Hold a small gearmotor down on a flat steel floor so that neither a blow nor a pull of 100 N along its axle shifts it. The floor is z = 0, the motor's axis runs along x at z = 5, and the floor has 2.2 mm holes at x = 0, y ±9.2. The motor is 12 mm wide and 10 mm high with flats above and below; its back face is at x = -7.2, with a central boss 5 mm across, and the inner side of its gearbox's rear plate is at x = 8.6, with gears beyond. A wheel hub turns around the gearbox from x = 4.8 outwards, with a pocket 20 mm across. A battery lies beyond y ±13.5. The robot is used indoors, and 1,200 clamps are needed a year.

Clamping force alone would let the motor creep, so the shape has to hold it along the axle. I make a saddle with a 2 mm roof and two ears for M2 screws and trapped nuts. Its feet seat on the floor while the roof pinches the can by 0.05 mm, so overtightening can't crush the motor.

A lip 1.8 mm deep drops behind the motor's back face and stays 0.65 mm above the boss. On the other side the roof runs on as a tongue into the hub, with 1.5 mm to spare, and ends in a key on the gear side of the gearbox's rear plate. At 100 N the key's root, 6.4 x 1.5 mm, sees about 27 MPa, which ABS bears.

Lip and key both hang from the roof and are open below, so a two-plate mould forms them without slides. The walls have 1° of draft, the ends 3°.

The model, in FreeCAD:

```python
"""Motor clamp."""

import FreeCAD as App
import Part
from FreeCAD import Vector
import math

M2_CLEAR = 2.2
M2_NUT_AF = 4
CLAMP_X, CLAMP_SPAN = 20, 18.4
MOTOR_W = 12
MOTOR_H = 10
GEARBOX_L = 9
CAN_L = 14
CAP_L = 1
PLATE_T = 0.8
HUB_OUT_X = 46.8
GEARBOX_X = HUB_OUT_X - 10
CLAMP_L, CLAMP_WALL, CLAMP_ROOF, CLAMP_SHIFT, CLAMP_DRAFT, CLAMP_END_DRAFT = 13.4, 1.5, 2, -2.45, 1, 3
CLAMP_PINCH, CLAMP_INNER_R, CLAMP_EDGE_R = 0.05, 0.9, 0.8  # the feet seat on the base, and the roof presses the can by the pinch
EAR_D, EAR_H, EAR_FLOOR, NUT_PLAY = 7, 4, 2, 0.2
LIP_X, LIP_H = GEARBOX_X - GEARBOX_L - CAN_L - CAP_L - CLAMP_X, 1.8
TONGUE_W, KEY_T, KEY_H, KEY_ROOT, KEY_TIP, KEY_PLAY = 11, 1.5, 1.3, 6.4, 2.2, 0.2  # inside the hub
KEY_X = GEARBOX_X - GEARBOX_L + PLATE_T + KEY_PLAY - CLAMP_X


def row(count, pitch):
    return [(k - (count - 1) / 2) * pitch for k in range(count)]


CLAMP_ROOM = MOTOR_H - CLAMP_PINCH
CLAMP_H = CLAMP_ROOM + CLAMP_ROOF


def lean(height, draft):
    return height * math.tan(math.radians(draft))


def trapezoid(width, height, draft, shift=0):
    low, high = width / 2, width / 2 - lean(height, draft)
    return [(shift - low, 0), (shift + low, 0), (shift + high, height), (shift - high, height)]


def prism(points, way):
    return Part.Face(Part.makePolygon(points + points[:1])).extrude(way)


def along_x(profile, start, length):
    """Extrude a (y, z) profile along x."""
    return prism([Vector(start, y, z) for y, z in profile], Vector(length, 0, 0))


def across_y(profile, reach):
    """Extrude an (x, z) profile by the reach to both sides."""
    return prism([Vector(x, -reach, z) for x, z in profile], Vector(0, 2 * reach, 0))


def saddle(width, height, radius):
    """Drafted block along x with its two long top edges rounded."""
    block = along_x(trapezoid(width, height, CLAMP_DRAFT), -CLAMP_L, 2 * CLAMP_L)
    edges = [e for e in block.Edges
             if abs(e.CenterOfMass.z - height) < 1e-6 and abs(e.CenterOfMass.y) > 1]
    return block.makeFillet(radius, edges)


def hexagon(flat_radius, y, z):
    r = flat_radius / math.cos(math.radians(30))
    points = [Vector(r * math.cos(math.radians(60 * k)), y + r * math.sin(math.radians(60 * k)), z) for k in range(6)]
    return Part.makePolygon(points + points[:1])


def clamp_outside():
    body = saddle(MOTOR_W + 2 * CLAMP_WALL + 0.4, CLAMP_H, CLAMP_EDGE_R)
    # the ends lean more, as the mould's halves shut on each other there
    body = body.common(across_y(trapezoid(CLAMP_L, CLAMP_H, CLAMP_END_DRAFT, CLAMP_SHIFT), MOTOR_W))

    # the roof runs on over the gearbox as a tongue
    tongue_l = KEY_X + KEY_T + lean(CLAMP_ROOM, CLAMP_END_DRAFT)
    tongue = across_y(trapezoid(tongue_l, CLAMP_H, CLAMP_END_DRAFT, tongue_l / 2), MOTOR_W)
    tongue = tongue.common(along_x(trapezoid(TONGUE_W, CLAMP_H, CLAMP_END_DRAFT), -CLAMP_L, 2 * CLAMP_L))
    body = body.fuse(tongue).removeSplitter()

    ears = across_y(trapezoid(EAR_D, EAR_H, CLAMP_DRAFT), CLAMP_SPAN / 2)
    ear_end = Part.makeCone(EAR_D / 2, EAR_D / 2 - lean(EAR_H, CLAMP_DRAFT), EAR_H,
                            Vector(0, CLAMP_SPAN / 2, 0), Vector(0, 0, 1), 180)
    ears = ears.multiFuse([ear_end, ear_end.mirror(Vector(0, 0, 0), Vector(0, 1, 0))]).removeSplitter()
    body = body.fuse(ears).removeSplitter()

    # nut traps, which run up the walls
    nut_r = (M2_NUT_AF + NUT_PLAY) / 2
    for y in row(2, CLAMP_SPAN):
        trap = Part.makeLoft([hexagon(nut_r, y, EAR_FLOOR),
                              hexagon(nut_r + lean(MOTOR_H, CLAMP_DRAFT / 2), y, EAR_FLOOR + MOTOR_H)], True, True)
        body = body.cut(trap)
    return body


def clamp_inside():
    room = saddle(MOTOR_W + 0.25, CLAMP_ROOM, CLAMP_INNER_R)
    # the lip behind the brush cap sets the motor's place and takes a blow on the wheel
    lip = across_y([(-CLAMP_L, CLAMP_ROOM - LIP_H), (LIP_X - 0.1, CLAMP_ROOM - LIP_H),
                    (LIP_X, CLAMP_ROOM), (-CLAMP_L, CLAMP_ROOM)], MOTOR_W)
    # the key hooks over the gearbox's first plate, clear of the gears, and takes a pull on the wheel
    key = along_x([(-KEY_TIP / 2, CLAMP_ROOM - KEY_H), (KEY_TIP / 2, CLAMP_ROOM - KEY_H),
                   (KEY_ROOT / 2, CLAMP_ROOM), (-KEY_ROOT / 2, CLAMP_ROOM)], KEY_X, 2 * KEY_T)
    return room.cut(lip).cut(key)


clamp = clamp_outside().cut(clamp_inside())
for y in row(2, CLAMP_SPAN):
    clamp = clamp.cut(Part.makeCylinder(M2_CLEAR / 2, EAR_FLOOR, Vector(0, y, 0)))

result = clamp.removeSplitter()
Part.show(result)
```
